The most heavily loaded intermediate wheel of a small steering servo. It turns the pinion shaft that drives the output. Datum: the tooth ends of that pinion, on its axis, z up.
- Sits on the shaft's ground steel seat, 3.015 mm across, from z = 0 to 2.35, and must pass 0.15 N·m without slipping.
- Driven by a hardened 8-tooth pinion, module 0.3, 20°, shift +0.56, 6 mm away, with teeth from z = −0.25 to 2.25. Reduction 4 : 1.
- The output shaft, 6.6 mm across, stands 8.34 mm away. Another wheel turns just below, with its top at z = −0.25.
- A bush face lies above, at z = 2.45.
- About 300 rpm, reversing, greased.
- Yearly need: 20,000.

Four to one from 8 teeth makes 32, with a shift of −0.56 to balance the pinion's. The tip circle is then 9.86 mm, and the wheel passes the output shaft with 0.11 mm to spare. A larger wheel would not fit, so the load has to be met with width and hardness.

The width is 2.25 mm, as far as the pinion's teeth reach upward. The tooth force is 0.15 / 0.0048 = 31 N, or 14 N per mm, on very small flanks. Brass would wear, so the wheel is 16MnCr5, turned, hobbed and case-hardened.

It is a plain disc with a 3.0 mm bore, ground after hardening, because the 0.015 mm press fit carries all the torque. With a friction of 0.1 the fit needs about 50 MPa. The interference gives about 450 MPa, so there is room for tolerances. A 0.15 mm chamfer on one side of the bore starts it straight on the seat.

CAD program (FreeCAD, mm):

```python
"""Third wheel, drawn upside down: z = 0 here is its upper face, at z = 2.25 in the brief. The chamfered mouth, on top here, faces the pinion's tooth ends."""

import FreeCAD as App
import Part
from FreeCAD import Vector
from math import acos, cos, pi, radians, sin, tan

MODULE = 0.3
# teeth, shift, topping, thinning: profile shift and topping in modules, thinning in mm off each tooth
WHEELS = [(37, -0.5, 0, 0.015), (30, -0.5, 0, 0.015), (32, -0.56, 0, 0.008), (42, -0.4, 0, 0.006)]
WHEEL_W = [1, 1.2, 2.25]
WHEEL_BORE = [2.5, 2, 3]  # each wheel is pressed onto a round seat of its pinion, up to the ends of the teeth
SMALL_LEAD_IN = 0.15


def polar(radius, angle):
    return Vector(radius * cos(angle), radius * sin(angle), 0)


def tip_d(gear):
    teeth, shift, topping, thinning = gear
    return MODULE * (teeth + 2 + 2 * shift - 2 * topping)


def toothed(gear):
    """Involute teeth of 20 degrees, the first on +x."""
    teeth, shift, topping, thinning = gear
    pressure, pitch = radians(20), MODULE * teeth / 2
    base, root, tip = pitch * cos(pressure), pitch + MODULE * (shift - 1.25), tip_d(gear) / 2
    thickness, foot = MODULE * (pi / 2 + 2 * shift * tan(pressure)) - thinning, max(base, root)

    def flank(radius, middle, side):
        roll = acos(min(base / radius, 1))
        return polar(radius, middle + side * (thickness / (2 * pitch) + tan(pressure) - pressure - tan(roll) + roll))

    outline = []
    for k in range(teeth):
        middle, following = 2 * pi * k / teeth, 2 * pi * (k + 1) / teeth
        if root < foot:
            outline.append(Part.LineSegment(flank(root, middle, -1), flank(foot, middle, -1)))
        outline.append(Part.Arc(*[flank(radius, middle, -1) for radius in (foot, (foot + tip) / 2, tip)]))
        outline.append(Part.Arc(flank(tip, middle, -1), polar(tip, middle), flank(tip, middle, 1)))
        outline.append(Part.Arc(*[flank(radius, middle, 1) for radius in (tip, (foot + tip) / 2, foot)]))
        if root < foot:
            outline.append(Part.LineSegment(flank(foot, middle, 1), flank(root, middle, 1)))
        gap = polar(root, (middle + following) / 2)
        outline.append(Part.Arc(flank(root, middle, 1), gap, flank(root, following, -1)))
    return Part.Face(Part.Wire([curve.toShape() for curve in outline]))


def seat(d, depth, lead_in):
    """A flat-bottomed hole with a chamfered mouth, from z = 0 down."""
    hole = Part.makeCylinder(d / 2, depth, Vector(0, 0, -depth))
    mouth = Part.makeCone(d / 2, d / 2 + lead_in, lead_in, Vector(0, 0, -lead_in))
    return hole.fuse(mouth).removeSplitter()


gear = 2

wheel = toothed(WHEELS[gear]).extrude(Vector(0, 0, WHEEL_W[gear]))
bore = seat(WHEEL_BORE[gear], WHEEL_W[gear], SMALL_LEAD_IN)
wheel = wheel.cut(bore.translated(Vector(0, 0, WHEEL_W[gear])))

result = wheel
Part.show(result)
```
